What the hand holds on a manual tile cutter: a ball at the end of the lever, pushed down and forward with the palm.

- Screws onto a 12 mm steel rod that ends in a shoulder and an M10 x 1.5 thread, 24 mm long including its relief. The ball's centre is at the tip of the thread.
- Takes 120 N in any direction from the palm.
- At the lever's lowest position the ball's centre is 65 mm from the axes of the two 16 mm rails. At least 35 mm must stay free for the fingers.
- Comfortable without gloves, hard-wearing in grit, unaffected by water.
- 40,000 a year, with as little work after forming as possible.

The finger room allows a radius of 65 - 8 - 35 = 22 mm. I take a 36 mm ball, which fills the palm and leaves 39 mm.

The ball is nearly solid, and thick thermoplastic would sink as it cools. Phenolic cures in the mould and holds the shape, and it stands water and grit. The mould parts at the ball's equator.

A neck, 21.5 mm across where it leaves the ball, reaches 24 mm from the ball's centre and meets the rod's shoulder. It tapers by 1.5° to leave the mould, and keeps more than 5 mm of wall around the thread, except at its rounded mouth.

The hole is cored from the neck, then drilled 8.5 mm to a depth of 32 mm and tapped M10 for 27 mm. The rod uses 24 mm, so it seats on its shoulder and not on the end of the thread. About 10 mm of phenolic remains beyond the hole.

The part in FreeCAD (millimetres):

```python
"""Knob."""

import math

import FreeCAD as App
import Part
from FreeCAD import Vector

DRAFT = 1.5
KNOB_THREAD = 10
TAP_DRILL, TAP_DEPTH, KNOB_DEPTH = 8.5, 27, 32
KNOB_D, NECK_D, NECK_L = 36, 21.5, 24


def make_knob_moulding():
    """The ball's centre is the origin, and its neck points along z."""
    neck = Part.makeCone(
        NECK_D / 2,
        NECK_D / 2 - NECK_L / 2 * math.tan(math.radians(DRAFT)),
        NECK_L / 2,
        Vector(0, 0, NECK_L / 2),
    )
    knob = Part.makeSphere(KNOB_D / 2).fuse(neck)
    edges = [
        e
        for e in knob.Edges
        if abs(e.CenterOfMass.x) < 1
        and abs(e.CenterOfMass.y) < 1
        and e.CenterOfMass.z > 1
    ]
    return knob.makeFillet(1.5, edges)


drill = Part.makeCylinder(TAP_DRILL / 2, KNOB_DEPTH, Vector(0, 0, NECK_L - KNOB_DEPTH))
thread = Part.makeCylinder(KNOB_THREAD / 2, TAP_DEPTH, Vector(0, 0, NECK_L - TAP_DEPTH))

result = make_knob_moulding().cut(drill.fuse(thread).removeSplitter())
Part.show(result)
```
